Air trapped in a drone's spray pump has to escape into the tank above, but must not return when the pump stands idle. This part joins the two: it sits in a 14 mm hole in the tank's 3 mm HDPE wall, takes a G1/8 elbow with 6 mm of thread from outside, and houses a bought non-return cartridge, 8 mm across and 10 mm long. Outside the wall a space 30 mm wide and 10 mm high is free for it; inside, it may reach in 30 mm. It carries farm chemicals at less than 0.1 bar, and with two to a tank the need is 2,000 a year.

Turned from HDPE rod, the port can be spin-welded to the HDPE tank, and its one bore holds both the thread and the valve.

Most of the length goes inward, where there is room. The flange is 20 mm across and stands only 4 mm outside the wall. It gives a weld ring of π/4 × (20² - 14²) = 160 mm², enough for this pressure. A 13.6 mm spigot reaches 19 mm inward from the wall's outer face.

The bore steps down from the mouth, so every cut and the cartridge itself come from one side: G1/8 thread 8 mm deep, then the 7.9 mm seat, then a 5 mm outlet. The cartridge is pressed in against the shoulder at the outlet. Air on its way to the tank pushes it onto that shoulder; the tank's liquid pushes the other way with well under 1 N, which a light press fit holds. In a seat of 8 mm, the cartridge's own width, it could slip back and air could leak round it, so the seat is 7.9 mm across, which gives 0.1 mm of grip. The wall is 1.9 mm round the thread and 2.85 mm round the cartridge's seat.

The model, in CadQuery:

```python
"""Bleed port."""

import cadquery as cq

G18_D = 9.73
G18_DRILL = 8.8
BLEED_PORT_D = 20
BLEED_PORT_H = 4
BLEED_HOLE_D = 14
BLEED_SPIGOT, BLEED_VALVE, BLEED_VALVE_Z, BLEED_BORE, BLEED_TAP = 19, (8, 10), 7, 5, 8  # a non-return cartridge in each port keeps air out of an idle pump
BLEED_GRIP = 0.1  # the seat is so much narrower than the cartridge, which is pressed in


def make_bleed_port():
    """Tapped G1/8. The valve lies against a shoulder in its long spigot."""
    r, spigot = BLEED_PORT_D / 2, BLEED_HOLE_D / 2 - 0.2
    return (
        cq.Workplane("XY")
        .circle(r)
        .extrude(-BLEED_PORT_H)
        .faces("<Z")
        .edges()
        .chamfer(1)
        .faces(">Z")
        .workplane()
        .circle(spigot)
        .extrude(BLEED_SPIGOT)
        .faces("<Z")
        .workplane()
        .hole(BLEED_BORE)
        .faces("<Z")
        .workplane()
        .hole(BLEED_VALVE[0] - BLEED_GRIP, BLEED_PORT_H + BLEED_VALVE_Z + BLEED_VALVE[1])
        .faces("<Z")
        .workplane()
        .hole(G18_DRILL, BLEED_PORT_H + BLEED_VALVE_Z)
        .faces("<Z")
        .workplane()
        .hole(G18_D, BLEED_TAP)
    )


result = make_bleed_port()
```
